We need the piece that closes the right front corner of a bench-top lab cabinet and forms the jamb beside its door. Measure x from the cabinet's middle, y back from the deck's front edge, z up from the bench.

- Floor top at z = 12, deck underside at z = 382. The deck's corner is cut from (119, 0) to (201, 47), and the panel stays under it.
- Post face at x = 195.5, with M6 slot nuts at y = 117, z = 32 and 362.
- The next side panel begins at y = 132.5.
- The door's edge is at x = 118. A liner wall ends against the jamb at x = 120.5; M3 screws come through it at y = 23, z = 50 and 344, and a 20 N door catch uses z = 185 and 209.
- Two 22 mm panel buttons on the slanted face: stop at z = 272, struck with the palm, and reset at z = 122.
- An M4 earth stud at y = 75, z = 110.

Indoor lab, water splashes, 120 a year.

One sheet can be side, slanted face and jamb, so there is no seam where hands and splashes come. I use 1.5 mm 5052-H32, laser cut with all holes in the flat, bent twice and powder coated. The coat is masked on the earth stud's thread and on the inner face round it, so that the earth lead's lug sits on bare metal. The alloy takes a 1.5 mm inside radius.

The bends are 60° and 120°. They put the slanted face at 30° to the front, just behind the deck's cut edge, and turn the jamb straight back. The folds on both sides stiffen the face that takes the blow on the stop button. Its 22.3 mm holes sit 46 mm from the nose, near the middle of an 88 mm face, so the legends clear both bends.

The panel is 369 mm high, which leaves 0.5 mm at floor and deck, and it stops 1 mm short of the next panel. The jamb is hard to reach behind once fitted, so it has four 4.2 mm holes for clinch nuts, and the screws go in from the liner's side.

CAD program (OpenSCAD, mm):

```openscad
// Right front panel.

$fn = 96;

PLATE = 10;  // floor and deck
PAD = 2;  // rubber feet
FLOOR_TOP = PAD + PLATE;
POST_LENGTH = 370;
DECK_UNDER = FLOOR_TOP + POST_LENGTH;
FACET_ANGLE = 30;
SHEET = 1.5;
BEND_RADIUS = 1.5;
PANEL_GAP = 0.5;
SIDE_X = 197;
SEAM_Y = 132;
JAMB_X = 120.5;
JAMB_NOSE = 3.5;
JAMB_END = 32;
PROFILE = 30;  // slot 8 profile
SLOT_Y = SEAM_Y - PROFILE / 2;
PANEL_SCREW_ZS = [FLOOR_TOP + 20, DECK_UNDER - 20];
JAMB_SCREW_Y = 23;
JAMB_SCREW_ZS = [50, 344];
CATCH_SCREW_ZS = [185, 209];
STOP_Z = 272;
RESET_Z = 122;
BUTTON_HOLE = 22.3;
BUTTON_ALONG = 46;
FRONT_EARTH_AT = [75, 110];
CLEAR_6 = 6.6;
PANEL_Z = [FLOOR_TOP + PANEL_GAP, DECK_UNDER - PANEL_GAP];
CLINCH_HOLE = 4.2;
buttons = true;
eps = 0.1;

// The area behind the panel, drawn in to the centres of the bends.
module bend_core() {
    beyond = SEAM_Y + 10;
    offset(delta = -(BEND_RADIUS + SHEET))
        polygon([
            [SIDE_X, beyond],
            [SIDE_X, JAMB_NOSE + (SIDE_X - JAMB_X) * tan(FACET_ANGLE)],
            [JAMB_X, JAMB_NOSE],
            [JAMB_X, beyond]
        ]);
}

// The section of the bent sheet: side, facet and jamb.
module bent_section() {
    difference() {
        offset(r = BEND_RADIUS + SHEET) bend_core();
        offset(r = BEND_RADIUS) bend_core();

        // Free end of the side
        translate([JAMB_X - 1, SEAM_Y - PANEL_GAP])
            square([SIDE_X - JAMB_X + 2, 20]);

        // Free end of the jamb
        translate([JAMB_X - 1, JAMB_END])
            square([SHEET + 2, SEAM_Y]);
    }
}

// Holes through one sheet thickness, from low upwards.
module holes(spots, diameter, low) {
    for (p = spots)
        translate([p[0], p[1], low - eps])
            cylinder(d = diameter, h = SHEET + 2 * eps);
}

difference() {
    translate([0, 0, PANEL_Z[0]])
        linear_extrude(PANEL_Z[1] - PANEL_Z[0])
            bent_section();

    rotate([90, 0, 90]) {
        holes([for (z = PANEL_SCREW_ZS) [SLOT_Y, z]], CLEAR_6, SIDE_X - SHEET);
        holes([FRONT_EARTH_AT], 4, SIDE_X - SHEET);
        holes([for (z = concat(JAMB_SCREW_ZS, buttons ? CATCH_SCREW_ZS : [])) [JAMB_SCREW_Y, z]],
              CLINCH_HOLE, JAMB_X);
    }

    if (buttons)
        translate([JAMB_X, JAMB_NOSE, 0])
            rotate([90, 0, FACET_ANGLE])
                holes([for (z = [STOP_Z, RESET_Z]) [BUTTON_ALONG, z]], BUTTON_HOLE, -SHEET);
}
```
